- Front pressure housing of an underwater camera drone. It covers the electronics and holds the camera's window.
- Datum: the hull axis and the step face of the middle ring on which the housing seats.
- Ring: outside 115.6 mm at the step; land 109.9 mm across to 7.2 mm; spigot 108.9 mm across to 21 mm, with two O-rings 104 × 2.5 centred at 11.2 and 16.2 mm. Four M3 threads, 90° apart, at 4.5 mm.
- Electronics fill a radius of 53 mm to 67 mm forward, and 45 mm to 90 mm.
- Lens: 17 mm across, front at 110.5 mm, in a rubber sleeve 24.4 mm across that needs centring.
- Window: glass 54 × 4 mm on an O-ring 47 × 2, held by a ring with four M2.5 screws on a 61 mm circle, seated at 113 mm.
- Sea water at 1.0 MPa outside. It must be light, since the drone has to float.
- 3,000 a year.

The housing must stand 1.0 MPa and weigh little, so I take 6061-T6, turned from a forged cup and anodised.

- **Wall:** 3 mm round the seals, 1.6 mm beyond them. Hoop stress there is 1.0 × 57.5/1.6 = 36 MPa. Outside pressure would buckle the wall before it yields: taken as a plain tube 82 mm long, with a mean radius of 56.7 mm, it buckles at about 0.92 × 69,000 × (1.6/56.7)^2.5 × 56.7/82 = 5.9 MPa, nearly six times the load. A dome leads into the nose.
- **Seat:** the sea pushes the housing onto the ring with 1.0 × π × 54.5² = 9.3 kN, so the four countersunk screws only hold it in air.
- **Bore:** 110 mm at the screws and 109 mm at the seals, so the O-rings pass the screw holes before they are squeezed.
- **Nose:** 8 mm thick, to take the window's recess, its groove and the blind M2.5 threads. 1.4 mm of metal is left under those threads, the thinnest place that holds back the sea.
- **Lens:** a funnel leads the sleeve into a 24 mm seat. The opening ahead is 19 mm and flares to 24 mm, so metal backs most of the glass.

The model, in FreeCAD:

```python
"""Front cabin. Z is the hull axis and points forward; the ring's step face, on which the cabin seats, is at Z = 44."""

import math
import FreeCAD as App
import Part
from FreeCAD import Vector

HULL_R = 57.5
HULL_WALL = 3
SEAL_R = HULL_R - HULL_WALL
RING_Z = (-38, 44)
SHELL_T = 1.6
SHELL_FROM = 67
CABIN_SCREW_Z, LAND_R, LAND_END = 48.5, 55, 51.2  # the bore is wider at the screws, so that their holes pass the O-rings
DOME_FROM, NOSE_Z, NOSE_R, APERTURE_D = 100, 157, 35.5, 19
NOSE_T, LENS_SEAT, LENS_LEAD_IN = 8, (12, 153.5), 2.2  # a funnel leads the lens's sleeve into its seat
WINDOW_D = 54
WINDOW_Z = 155.5
WINDOW_SEAL_D = 49
WINDOW_CORD = 2
BEZEL_PCD = 61


def outline(points):
    """A closed wire through (radius, z); a third number is the radius of the arc that ends there, positive if it turns left."""
    edges = []
    for a, b in zip(points, [*points[1:], points[0]]):
        p, q = Vector(a[0], 0, a[1]), Vector(b[0], 0, b[1])
        if len(b) == 3:
            sag = abs(b[2]) - math.sqrt(max(b[2] ** 2 - (q - p).Length ** 2 / 4, 0))
            side = (q - p).normalize().cross(Vector(0, -1, 0))
            middle = (p + q) * 0.5 + side * math.copysign(sag, b[2])
            edges.append(Part.Arc(p, middle, q).toShape())
        else:
            edges.append(Part.LineSegment(p, q).toShape())
    return Part.Wire(edges)


def turned(points):
    """The solid that a profile of (radius, z) sweeps about Z."""
    return Part.Face(outline(points)).revolve(Vector(0, 0, 0), Vector(0, 0, 1), 360)


def backward(points):
    """The same profile, run the other way."""
    return [(*p[:2], -q[2]) if len(q) == 3 else p[:2] for p, q in zip(points[::-1], [(), *points[::-1]])]


def rectangle(x0, x1, y0, y1):
    return [(x0, y0), (x1, y0), (x1, y1), (x0, y1)]


def polar(r, angle, z=0):
    return Vector(r * math.cos(math.radians(angle)), r * math.sin(math.radians(angle)), z)


def groove(root, rim, z0, z1):
    return turned(rectangle(root, rim, z0, z1))


def blind(d, depth, at, thread):
    """A tapped hole, drilled down with its point, and drawn at the thread's size as deep as the thread goes."""
    wide, deep = thread
    tip = depth + d / 2 * math.tan(math.radians(20))
    hole = turned([(0, 0), (0, -tip), (d / 2, -depth), (d / 2, -deep), (wide / 2, -deep), (wide / 2, 0)])
    return hole.translated(at)


BEZEL_TAP = 5
SIDES, DIAGONALS = (0, 180), (45, 135, 225, 315)
CABIN_SCREW_ANGLES = SIDES + (90, 270)


def radial(angle, z, r):
    """A place on the hull: Z points outward."""
    return App.Placement(polar(r, angle, z), App.Rotation(Vector(0, 0, 1), polar(1, angle)))


DOME_R = ((NOSE_Z - DOME_FROM) ** 2 + (HULL_R - NOSE_R) ** 2) / (2 * (HULL_R - NOSE_R))
DOME_END_R = HULL_R - DOME_R + math.sqrt((DOME_R - SHELL_T) ** 2 - (NOSE_Z - NOSE_T - DOME_FROM) ** 2)
CABIN_OUTSIDE = [(HULL_R - 0.3, RING_Z[1]), (HULL_R, RING_Z[1] + 0.3), (HULL_R, DOME_FROM), (NOSE_R, NOSE_Z, DOME_R)]
LENS_FUNNEL = [(LENS_SEAT[0] + LENS_LEAD_IN, NOSE_Z - NOSE_T), (LENS_SEAT[0], NOSE_Z - NOSE_T + LENS_LEAD_IN), LENS_SEAT]
CABIN_INSIDE = [(LAND_R + 0.4, RING_Z[1]), (LAND_R, RING_Z[1] + 0.6), (LAND_R, LAND_END), (SEAL_R, LAND_END + 1.5), (SEAL_R, SHELL_FROM), (HULL_R - SHELL_T, SHELL_FROM), (HULL_R - SHELL_T, DOME_FROM),
                (DOME_END_R, NOSE_Z - NOSE_T, DOME_R - SHELL_T), *LENS_FUNNEL, (APERTURE_D / 2, LENS_SEAT[1])]
WINDOW_SEAT = [(WINDOW_D / 2 + 0.1, NOSE_Z), (WINDOW_D / 2 + 0.1, WINDOW_Z), (APERTURE_D / 2 + 2.5, WINDOW_Z), (APERTURE_D / 2, WINDOW_Z - 1.5)]
WINDOW_GROOVE = (1.35 * WINDOW_CORD, 0.78 * WINDOW_CORD)
BEZEL_HOLES = [polar(BEZEL_PCD / 2, angle, NOSE_Z) for angle in DIAGONALS]

wide, deep = WINDOW_GROOVE
cabin = turned([*CABIN_OUTSIDE, *WINDOW_SEAT, *backward(CABIN_INSIDE)])
cabin = cabin.cut(groove((WINDOW_SEAL_D - wide) / 2, (WINDOW_SEAL_D + wide) / 2, WINDOW_Z - deep, WINDOW_Z))
cabin = cabin.cut([blind(2.05, BEZEL_TAP + 1.2, at, (2.5, BEZEL_TAP)) for at in BEZEL_HOLES])
sunk = turned([(0, -4), (1.7, -4), (1.7, -1.75), (4.45, 1), (0, 1)])
cabin = cabin.cut([sunk.transformed(radial(angle, CABIN_SCREW_Z, HULL_R).toMatrix()) for angle in CABIN_SCREW_ANGLES])

result = cabin
Part.show(result)
```
